This sprung plate clamps sheet on a perforating die, guides the punches and strips the sheet off them. Datum: tool centre, on the plate's sheet side; x/y in mm.

- 5 mm punches: four rows 6.93 apart about y 0, 43/44/43/44 from the front, pitch 8, centred on x 40.
- Springs on top, up to 106 kN together. In 40 mm holes: −89/−40, −23/−40, 280/0, 243/±23. In 50 mm holes: −80/44, −190/±27, −138/±44, 27/±44, 130/±44, 190/±44.
- Shoulder bolts, M10 × 16 thread, from above: −372/0, −58/−57, −35/57, −315/±57, −215/±57, 70/±57, 225/±57.
- Pin bushes 22 × 16, heads 25 × 3: −365/±55, 285/±55.
- 30 mm posts: −286/±20.
- Rails below, 7 high, moving ±1.5 in x: x −218.2 to −187.2 and 267.2 to 298.2, y −68 to 112.
- Gauge pins, 2 high: −132/38.1, 212/38.1.
- Room: height 26, x −390 to 320.
- 20 a year.

The punches rub in this plate at every stroke, so it is D2 at 54 HRC. It is milled, drilled and tapped soft, air-hardened and ground, and the punch holes are then wire-cut to 5.1 mm. That guides each 5 mm punch near its tip.

The rails need pockets 7.5 mm deep. Two of the bolts and two of the bushes sit above those pockets and need 16 mm of metal. At 25 mm overall, 17.5 mm remains there, and the plate still clears the 26 mm limit.

The pockets are 36 mm wide, so a rail at full adjustment keeps 1 mm on its near side. They run out at the back, where the rails extend past the plate. Small 3 mm deep recesses clear the gauge pins.

Spring seats are 3 mm deep, enough to locate the springs without thinning the plate much. Bush seats are 22.1 mm, so the bushes can be bonded while they sit on their pins.

The part in build123d (millimetres):

```python
"""Stripper."""

from math import radians, sin
from build123d import *

SHOE_L = 780
CORNER = 1.5
EDGE = 1
BREAK = 0.3  # chamfer at the ends of a face whose long edges lie tight on the next plate
SHEET_W = 460
HOLE_D, PITCH, ROWS, PER_ROW = 5, 8, 4, 44
ROW_STEP = PITCH * sin(radians(60))
FIELD_X = 40  # middle of the punch field
STACK_L, STACK_W = 695, 150
STACK_X = (STACK_L - SHOE_L) / 2
STRIPPER_T = 25
STRIPPER_HOLE_D = HOLE_D + 0.1
SCREW_D = 10
BOLT_Y = 57
SPRING_D = 40
LARGE_SPRING_D = 50
SPRING_SEAT = 3
BOND_GAP = 0.1
PIN_XS = (-365, 285)
PIN_Y = 55
LINER_D = 22
LINER_HEAD_H = 3
LINER_CBORE_D = 26
LINER_SEAT_D = LINER_D + BOND_GAP
GUIDE_W = 28
GUIDE_FRONT = -68
GUIDE_BACK = 112
LIP_W = 3
SHEET_PLAY = 0.4
GUIDE_ROOM, GUIDE_POCKET_DEPTH, GUIDE_POCKET_R = 2.5, 7.5, 5  # their room in the stripper
GAUGE_CBORE_D, GAUGE_RELIEF_DEPTH = 8, 3
FEED = ROWS * ROW_STEP
STOP_XS = (-286, 340)
STOP_Y = 20
STOP_CLEAR = 32


def pairs(xs, y):
    """Places on both sides of the centre line."""
    return [(x, side * y) for x in xs for side in (-1, 1)]


def hole_rows(middle):
    """The rows of the pattern from front to back; every other one is a hole shorter."""
    counts = [PER_ROW - 1 + row % 2 for row in range(ROWS)]
    return [[(middle + (k - (n - 1) / 2) * PITCH, (row - (ROWS - 1) / 2) * ROW_STEP) for k in range(n)]
            for row, n in enumerate(counts)]


PUNCH_ROWS = hole_rows(FIELD_X)
PUNCHES = sum(PUNCH_ROWS, [])
BOLTS = [(-372, 0), (-58, -BOLT_Y), (-35, BOLT_Y)] + pairs([-315, -215, 70, 225], BOLT_Y)
SPRINGS = [(-89, -40), (-23, -40), (280, 0)] + pairs([243], 23)
LARGE_SPRINGS = [(-80, 44)] + pairs([-190], 27) + pairs([-138, 27, 130, 190], 44)
SPRING_HOLES = [(SPRINGS, SPRING_D), (LARGE_SPRINGS, LARGE_SPRING_D)]
PINS = pairs(PIN_XS, PIN_Y)
GUIDE_XS = {side: FIELD_X + side * (SHEET_W + SHEET_PLAY) / 2 for side in (-1, 1)}
GUIDE_POCKETS = [(x + side * (GUIDE_W - LIP_W) / 2, (GUIDE_FRONT + GUIDE_BACK) / 2,
                  GUIDE_W + LIP_W + 2 * GUIDE_ROOM, GUIDE_BACK - GUIDE_FRONT + 2 * GUIDE_ROOM) for side, x in GUIDE_XS.items()]
GAUGES = [(x, y + FEED) for x, y in (PUNCH_ROWS[-1][0], PUNCH_ROWS[-1][-1])]
STOPS = pairs(STOP_XS, STOP_Y)
STACK_STOPS = STOPS[:2]  # the left pair stands in holes through the plates
ON_FLOOR = (Align.CENTER, Align.CENTER, Align.MIN)


def at(places, z):
    return Locations(*[(x, y, z) for x, y in places])


def slab(length, width, thick, middle=(0, 0), ends=(0, -1)):
    """A plate, chamfered at its corners and round its underside (0) and top (-1); a face left out has its short edges broken."""
    with BuildPart() as plate:
        with Locations(middle):
            Box(length, width, thick, align=ON_FLOOR)
        for end in (0, -1):
            rim = plate.edges().group_by(Axis.Z)[end]
            if end in ends:
                chamfer(rim, EDGE)
            else:
                chamfer(rim.filter_by(Axis.Y), BREAK)
        with BuildSketch() as outline:
            with Locations(middle):
                Rectangle(length, width)
            chamfer(outline.vertices(), CORNER)
        extrude(amount=thick, mode=Mode.INTERSECT)
    return plate.part


def plain_holes(places, z, d, depth=None):
    with at(places, z):
        Hole(d / 2, depth)


def spring_holes(z, depth=None):
    for places, d in SPRING_HOLES:
        plain_holes(places, z, d, depth)


with BuildPart() as stripper:
    add(slab(STACK_L, STACK_W, STRIPPER_T, (STACK_X, 0)))
    with BuildSketch():
        for x, y, width, length in GUIDE_POCKETS:
            with Locations((x, y)):
                RectangleRounded(width, length, GUIDE_POCKET_R)
    extrude(amount=GUIDE_POCKET_DEPTH, mode=Mode.SUBTRACT)
    spring_holes(STRIPPER_T, SPRING_SEAT)
    plain_holes(BOLTS, STRIPPER_T, SCREW_D)
    plain_holes(PINS, STRIPPER_T, LINER_SEAT_D)
    plain_holes(PINS, STRIPPER_T, LINER_CBORE_D, LINER_HEAD_H)
    plain_holes(GAUGES, 0, GAUGE_CBORE_D, GAUGE_RELIEF_DEPTH)
    plain_holes(STACK_STOPS, STRIPPER_T, STOP_CLEAR)
    plain_holes(PUNCHES, STRIPPER_T, STRIPPER_HOLE_D)

result = stripper.part
```
